Turning this spindle by the thumbwheel at its middle opens and closes both legs of a drawing compass. Measured from the middle, two nuts, each 5.9 mm long with a 2.2 mm core that its slit jaws narrow to 2.04 mm when free, travel between 6.2 and 19.6 mm on either side on 3 x 0.8 mm threads, right-hand on the needle side and left-hand on the lead side, and stop caps with a 2.0 mm bore, 3.1 mm deep, bear at 25.1 mm. The wheel is 2.4 mm thick with a 3.5 mm bore, countersunk to 4.4 mm on the lead side, and must come to rest exactly midway; it may be forced with 75 N mm, which pulls the spindle with about 100 N, and the legs must never drive it back. Yearly need: 200,000, for damp hands and no oil.

The wheel has to pass over one thread, so its seat must be the thickest part it meets. I make the seat 3.59 mm over a knurl, against 3 mm for the thread. A 4 mm collar with a 45 degree flank stops the wheel in the middle, sits inside its countersink and marks the left-hand side.

The ends are knurled to 2.09 mm. That grips the caps' 2.0 mm bores, yet still passes through the nuts' 2.2 mm cores during assembly, as their slit jaws give the last 0.05 mm. Each end is 3 mm long, so the cap seats on its shoulder before it bottoms.

The threads run from 2.4 to 25.1 mm, beyond both ends of the nuts' travel. Their lead angle is 5.7 degrees, from 0.8 / (π x 2.57), so they lock by friction. At the 2.09 mm ends, the thinnest section, 100 N gives about 30 MPa, which soft cold-heading steel (C10C) bears easily.

At this volume it is headed from wire, with threads and knurls rolled together so that both sides match, and nickel plated.

The part in FreeCAD (millimetres):

```python
"""Spindle."""

import FreeCAD as App
import Part
from FreeCAD import Vector
from math import radians, tan

THREAD_D, PITCH, THREAD_DEPTH, THREAD_ROOT, THREAD_ANGLE, THREAD_FROM, WIRE_D = 3, 0.8, 0.43, 0.2, 60, 2.4, 2.5
SEAT_D, END_D, END_L, PRESS = 3.5, 2, 3, 0.09  # seat and ends are knurled
WHEEL_T = 2.4
COLLAR_D, COUNTERSINK_D = 4, 4.4  # the collar stops the wheel in the middle and marks the left-hand side
CAP_X = 25.1
EDGE = 0.2


def profile_face(points):
    """A flat face in the XZ plane from its (x, z) corners."""
    corners = [Vector(x, 0, z) for x, z in points]
    return Part.Face(Part.makePolygon(corners + corners[:1]))


def turned(*profile):
    """Revolves (radius, z) points about z."""
    return profile_face(profile).revolve(Vector(0, 0, 0), Vector(0, 0, 1), 360)


def spindle_end(z):
    """The profile of a cap's seat, from its shoulder at z."""
    r = (END_D + PRESS) / 2
    return [(WIRE_D / 2, z), (r, z), (r, z + END_L - EDGE), (r - EDGE, z + END_L), (0, z + END_L)]


def spindle_blank():
    """The profile before the threads are rolled."""
    seat, h = (SEAT_D + PRESS) / 2, WHEEL_T / 2
    collar = [(r, h + r - COUNTERSINK_D / 2) for r in (seat, COLLAR_D / 2)]
    return [*[(r, -z) for r, z in spindle_end(CAP_X)[::-1]], (WIRE_D / 2, -h), (seat - EDGE, -h), (seat, EDGE - h),
            *collar, (COLLAR_D / 2, h), (WIRE_D / 2, h), *spindle_end(CAP_X)]


r, root, rise = THREAD_D / 2, THREAD_D / 2 - THREAD_DEPTH, THREAD_DEPTH + 0.03
narrow = THREAD_ROOT / 2
wide = narrow + rise * tan(radians(THREAD_ANGLE / 2))

# one turn of the groove: ruled faces between the helices of its corners, closed by a flat face at each end
corners = [(root, -narrow), (root + rise, -wide), (root + rise, wide), (root, narrow)]
helices = [Part.makeHelix(PITCH, PITCH, x).translated(Vector(0, 0, z)).Edges[0] for x, z in corners]
sides = [Part.makeRuledSurface(a, b) for a, b in zip(helices, helices[1:] + helices[:1])]
ends = [profile_face([(x, z + dz) for x, z in corners]) for dz in (0, PITCH)]
groove = Part.makeSolid(Part.makeShell(sides + ends))

grooves = [groove.translated(Vector(0, 0, -k * PITCH))
           for k in range(round(THREAD_FROM / PITCH), round(CAP_X / PITCH) + 3)]
thread = turned(
    (0, -THREAD_FROM), (WIRE_D / 2, -THREAD_FROM), (r, -THREAD_FROM - EDGE),
    (r, EDGE - CAP_X), (WIRE_D / 2, -CAP_X), (0, -CAP_X),
).cut(grooves)

threaded_lengths = [Part.makeCylinder(r, CAP_X - THREAD_FROM, Vector(0, 0, z)) for z in (-CAP_X, THREAD_FROM)]
spindle = (
    turned(*spindle_blank())
    .cut(threaded_lengths)
    .fuse([thread, thread.mirror(Vector(0, 0, 0), Vector(0, 0, 1))])
)

result = spindle
Part.show(result)
```
